Disc springs, 31.5 mm across and stacked on a 16 mm rod, lift the rocking arm of a beading machine, and this part carries the lower end of the stack in a 41 mm hole through the machine's 20 mm top plate. The rod is fixed to the arm below and guides the discs; it leans up to 1.1° either way about a point 91 mm under the plate's top face, from which the raised arm stays 27 mm away, and a cylinder's flange stands on the plate 27 mm from the hole's axis. The stack presses with up to 2.6 kN and has to last 500,000 closings in a dusty workshop, on 60 machines a year.

The seat has to hold 2.6 kN while the stack sways on it. I made it a cup that hangs in the hole by its flange, turned from C45 bar.

Its floor lies 22 mm below the plate's top, so the rod can be that much shorter. The underside is at 25 mm, 2 mm clear of the raised arm.

The rod's lean sets the bores. At the floor, 69 mm above the point of lean, the rod moves 69 × tan 1.1° = 1.3 mm, and the 21 mm eye leaves it 2.5 mm. At the rim the discs move 1.8 mm, and the 36 mm bore leaves them 2.25 mm.

The lowest disc is dragged across the floor at every closing, so the cup is hardened.

The 46 mm flange clears the cylinder's by 4 mm. It bears on a ring 2.5 mm wide round the hole: 2,600 N on 342 mm² is 7.6 MPa.

The part in CadQuery (millimetres):

```python
"""Spring seat. Its flange lies on the top plate, on z = 0; the discs have room in it to swing with the rocker."""

import cadquery as cq

SPRING_HOLE, CUP_BORE, CUP_DEPTH, CUP_T, CUP_FLANGE, CUP_EYE = 41, 36, 22, 3, 46, 21  # the spring seat is a cup that hangs in the top plate

body, bottom = SPRING_HOLE - 1, -CUP_DEPTH - CUP_T

# Half the section, turned about z
result = (
    cq.Workplane("XZ")
    .moveTo(CUP_EYE / 2, bottom)
    .lineTo(body / 2 - 1, bottom)
    .lineTo(body / 2, bottom + 1)
    .lineTo(body / 2, -0.5)
    .tangentArcPoint((0.5, 0.5))
    .lineTo(CUP_FLANGE / 2, 0)
    .lineTo(CUP_FLANGE / 2, CUP_T - 1.5)
    .lineTo(CUP_FLANGE / 2 - 1.5, CUP_T)
    .lineTo(CUP_BORE / 2 + 0.5, CUP_T)
    .lineTo(CUP_BORE / 2, CUP_T - 0.5)
    .lineTo(CUP_BORE / 2, -CUP_DEPTH + 0.5)
    .tangentArcPoint((-0.5, -0.5))
    .lineTo(CUP_EYE / 2, -CUP_DEPTH)
    .close()
    .revolve(360, (0, 0, 0), (0, 1, 0))
)
```
